- Handle that locks an incubator's outer door: level when locked, 45° down when open. Users also pull the door open by it, in gloves.
- Datum: the spindle's axis and the door's face; mm.
- Spindle: 12 mm, knurled, ends 22.6 above the door, with an M5 thread in its end.
- Plastic bush round the spindle: its flange, 20 mm across and 1 mm thick, lies on the door, and the lever bears on it.
- Push lock, bought: 16 mm barrel, 42 long, snaps into a 3 mm wall, 38 from the axis. Its bolt's tip is 44 behind that wall's outer face and moves in 6. It must clear the door when out and enter it when pressed.
- Rubber cap over the hub: 38.6 square, one corner toward the lock, with a 14 mm plug.
- The door's edge is 37 from the axis, on the side away from the grip.
- Worst load: 150 N at the tip, along the door's face.
- Room temperature to 50 °C, ethanol.
- 1,500 a year.

Glass-filled PA6 moulds hub, grip and lock seat in one shot. The body is hollow with 3 mm walls and 2° of draft.

The lock sets the height. The lever is 46 mm tall and sits 1 mm off the door, so the bolt's tip clears the door by 3 mm and enters it by 3 when pressed. The hub keeps its full depth until past the lock. From there the grip is only 16 mm thick, with 31 mm behind it for gloved fingers.

The tip is 146 mm from the axis. Where the grip leaves the hub, 150 N give 150 × 84 = 12,600 N mm on about 1,000 mm³, or 13 MPa.

The lock's snap fit can't keep its barrel upright alone. Once the lock is pressed, its bolt alone keeps the lever level, and 150 N down at the tip put 150 × 146 / 38 = 576 N on it. The bolt meets the door 47 mm behind the seat's outer face, so 27 N m tilt the barrel. That is some 1,700 N across its 16 mm, which a snap fit in a 3 mm wall can't hold. So the hub has a sleeve round the barrel: 3 mm thick at the top and 17.2 mm inside there to clear the lock's 17 mm snap lugs, with 0.5° of draft inside and out, joined to the top and side walls and ending level with the barrel, 4 mm short of the hub's rim. The draft thins it to 2.3 mm and opens it to 17.9 mm at the foot, where the 16 mm barrel could lean almost 1 mm and prise at the snap fit before the sleeve held it. So a stainless steel ring, 16.1 mm inside and 8 mm long, is pressed into the foot from behind before the lock goes in. It is a separate piece, its outside turned to the bore's taper and 0.1 mm larger across. The sleeve then takes 645 N at its foot, 39 mm from its root, or about 29 MPa.

The knurled spindle presses into an 11.9 mm socket, 21 deep, and an M5 screw from the front holds it. The screw's well widens to 13.5 mm at the top, where the cap's plug grips. The hub is a 42 mm square set on its corner, to match the cap.

CAD program (CadQuery, mm):

```python
"""Lever. z = 0 is its underside, 1 mm off the door's face; x runs from the spindle's axis to the tip."""

import math

import cadquery as cq

CLEAR5 = 5.5
PIVOT_D = 12
LEVER_L = 146
LEVER_H = 46
HUB = 42
LOCK_AT = 38
LEVER_SEAT = 21
LEVER_SCREW = 25
SLEEVE_BORE = 17.2
SLEEVE_FOOT = 4


def turned(*steps):
    """A round piece along z from its outline [(diameter, z), ...]."""
    return (
        cq.Workplane("XZ")
        .polyline([(d / 2, z) for d, z in steps])
        .close()
        .revolve(360, (0, 0, 0), (0, 1, 0))
    )


def lever_underside():
    return (
        cq.Workplane("XZ")
        .polyline([(-200, 0), (LOCK_AT + 14, 0), (LOCK_AT + 24, 30), (200, 30), (200, -40), (-200, -40)])
        .close()
        .extrude(100, both=True)
    )


def lever_form(inset):
    """The tapered hub and arm, drawn in by the inset."""
    corner = (HUB - 2 * inset) / math.sqrt(2)
    side = 27 / 2 - inset
    end = LEVER_L - inset
    neck = corner - side
    outline = (
        cq.Sketch()
        .polygon([
            (-corner, 0), (0, -corner), (neck, -side), (end, -side),
            (end, side), (neck, side), (0, corner), (-corner, 0),
        ])
        .vertices("<X or >X or <Y or >Y")
        .fillet(5.5 - inset / 2)
        .reset()
        .vertices(cq.selectors.BoxSelector((neck - 1, -side - 1, -1), (neck + 1, side + 1, 1)))
        .fillet(1.5 + inset)
        .reset()
    )
    return cq.Workplane("XY").placeSketch(outline).extrude(LEVER_H - inset, taper=2)


cavity = lever_form(3).faces(">Z").edges().fillet(1.5)
lever = lever_form(0).cut(cavity).cut(lever_underside())

# round boss inside the hub, with the spindle's socket and the screw's seat
lever = lever.union(turned(
    (PIVOT_D - 0.1, 0), (18, 0), (20, LEVER_H - 1), (13.5, LEVER_H - 1),
    (12, LEVER_SCREW), (CLEAR5, LEVER_SCREW), (CLEAR5, LEVER_SEAT + 1.9), (PIVOT_D - 0.1, LEVER_SEAT),
))
lever = (
    lever.edges("%CIRCLE")
    .filter(lambda e: e.IsClosed() and abs(e.Center().z - (LEVER_H - 3)) < 0.001)
    .sort(lambda e: e.Length())[-1]
    .fillet(1.5)
)

# screw access from the top
lever = lever.cut(turned(
    (0, LEVER_SCREW), (12, LEVER_SCREW), (13.5, LEVER_H - 1), (13.5, LEVER_H + 1), (0, LEVER_H + 1),
))

# sleeve round the lock's barrel, drafted inside and out; a separate steel ring is pressed into its foot
roof = LEVER_H - 3
draft = 2 * math.tan(math.radians(0.5))
sleeve_d = SLEEVE_BORE + 2 * 3
lever = lever.union(turned(
    (0, SLEEVE_FOOT), (sleeve_d - draft * (roof - SLEEVE_FOOT), SLEEVE_FOOT),
    (sleeve_d, roof), (sleeve_d, LEVER_H - 1), (0, LEVER_H - 1),
).translate((LOCK_AT, 0, 0)))
lever = lever.cut(turned(
    (0, 0), (SLEEVE_BORE + draft * roof, 0), (SLEEVE_BORE, roof), (0, roof),
).translate((LOCK_AT, 0, 0)))

# lock hole
lever = lever.cut(
    cq.Workplane("XY", origin=(LOCK_AT, 0, LEVER_H)).circle(16 / 2).extrude(8, both=True)
)

result = lever
```
